Please design a propeller for a 44 g quadcopter that also flies on its back. Seen from above, it turns anticlockwise to lift the upright craft; the motor then reverses for inverted flight, and it should push about as well. It must give 0.2 N either way, at up to roughly 28,000 rpm.

Heights are from the top of the motor's 7 mm can. The smooth 1 mm shaft ends 5 mm up, and a bush 2.4 mm across stands 0.5 mm proud round it. The housing's roof reaches 1.7 mm up and has a 5.2 mm hole. A guard post stands outside and leans outward by 24 degrees as it rises: 5 mm up, its inner face is 31.3 mm from the shaft's axis, and the blades should clear it by 3 mm. When the craft lies on its back, the floor is at 14.1 mm; keep 3 mm from that too.

The motor is rated at 3.7 V and 1.5 A. We need 200,000 a year.

Because it must push both ways, the blades have no camber: the section is an oval that looks the same after half a turn. Two blades reach 27.5 mm from the axis, which leaves about 3.5 mm to the guard post. They are widest, 7.6 mm seen from above, at 12 mm radius. Their angle falls from 40 degrees at the root to 10 at the tip, for a pitch of about 28 mm at 16 mm radius.

I choose PP, injection moulded in colour, because the hub is stretched over the shaft and blades hit things. Thickness falls from 1.0 to 0.6 mm, and the edges are 0.15 mm so that the mould can part along them.

The hub is 4.3 mm across and starts 1 mm above the can, clear of the bush. Its bore has a lead-in, guides the shaft at 1.0 mm, and grips the last 2 mm at 0.96 mm. That is a 4% stretch, which will relax, so the grip needs an ageing test. The hub's top, 9.1 mm up, stays 5 mm off the floor.

The part in FreeCAD (millimetres):

```python
"""Right propeller.

Z = 0 is the hub's underside, 1 mm above the top of the motor's can.
HUB_Z and MOTOR_Z are heights above the ground that the upright craft stands on.
"""

from math import atan2, cos, pi, radians, sin, tan
import FreeCAD as App
import Part
from FreeCAD import Vector

BLADE = [(1.4, 2.2, 40, 1), (4.5, 4.4, 32, 0.9), (8, 6.5, 25, 0.85), (12, 7.6, 19, 0.8), (16, 7.5, 15.5, 0.8), (20, 6.5, 13, 0.75),
         (24, 4.6, 11, 0.75), (27.5, 2, 10, 0.6)]
BLADE_EDGE = 0.15  # where the mould parts, on the round edges of an oval section
HUB_D, HUB_H, HUB_Z, BLADE_Z, HUB_BAND = 4.3, 8.1, 26.3, 4.4, 3
BORE_D, BORE_GRIP, BORE_MOUTH = 0.96, 2, 0.4  # guides the motor's standard smooth 1 mm shaft and grips its end
MOTOR_L = 20
MOTOR_Z = 5.3
SHAFT_D = 1
SHAFT_OUT = 5
MOTOR_TOP = MOTOR_Z + MOTOR_L
hand = 1


def bezier(points):
    curve = Part.BezierCurve()
    curve.setPoles(points)
    return curve.toShape()


sections = []
for r, width, angle, t in BLADE:
    y, z, thick = width / 2, hand * width / 2 * tan(radians(angle)), t / cos(radians(angle))
    edge, belly = BLADE_EDGE / 2, (4 * thick - BLADE_EDGE) / 6
    top = [Vector(r, v, BLADE_Z + w) for v, w in [(y, z + edge), (y, z + belly), (-y, belly - z), (-y, edge - z)]]
    bottom = [Vector(r, v, BLADE_Z + w) for v, w in [(-y, -z - edge), (-y, -z - belly), (y, z - belly), (y, z - edge)]]
    sections.append(Part.Wire([
        bezier(top),
        Part.makeLine(top[-1], bottom[0]),
        bezier(bottom),
        Part.makeLine(bottom[-1], top[0]),
    ]))
blade = Part.makeLoft(sections, True, False, False, 8)

r, end_r = HUB_D / 2, HUB_D / 2 - 0.05
band_top = BLADE_Z + HUB_BAND / 2
round_r = 1.9
lean = atan2(r - end_r, HUB_H - band_top)
setback = round_r * tan((pi / 2 - lean) / 2)  # from the hub's top corner to each end of its rounding
middle = (pi / 2 + lean) / 2
round_start = Vector(end_r + setback * sin(lean), 0, HUB_H - setback * cos(lean))
round_middle = Vector(end_r - setback + round_r * cos(middle), 0, HUB_H - round_r + round_r * sin(middle))
round_end = Vector(end_r - setback, 0, HUB_H)
outline = Part.makePolygon([
    round_end, Vector(0, 0, HUB_H), Vector(0, 0, 0), Vector(end_r, 0, 0),
    Vector(r, 0, BLADE_Z - HUB_BAND / 2), Vector(r, 0, band_top), round_start,
])
rounding = Part.Arc(round_start, round_middle, round_end).toShape()
hub = Part.Face(Part.Wire(outline.Edges + [rounding])).revolve(Vector(0, 0, 0), Vector(0, 0, 1), 360)
rotor = hub.fuse(blade).fuse(blade.rotated(Vector(0, 0, 0), Vector(0, 0, 1), 180))

depth = MOTOR_TOP + SHAFT_OUT - HUB_Z
profile = [(0, 0), (SHAFT_D / 2 + BORE_MOUTH / 2, 0), (SHAFT_D / 2, BORE_MOUTH), (SHAFT_D / 2, depth - BORE_GRIP - 0.2),
           (BORE_D / 2, depth - BORE_GRIP), (BORE_D / 2, depth), (0, depth), (0, 0)]
bore = Part.Face(Part.makePolygon([Vector(x, 0, z) for x, z in profile])).revolve(Vector(0, 0, 0), Vector(0, 0, 1), 360)

result = rotor.cut(bore)
Part.show(result)
```
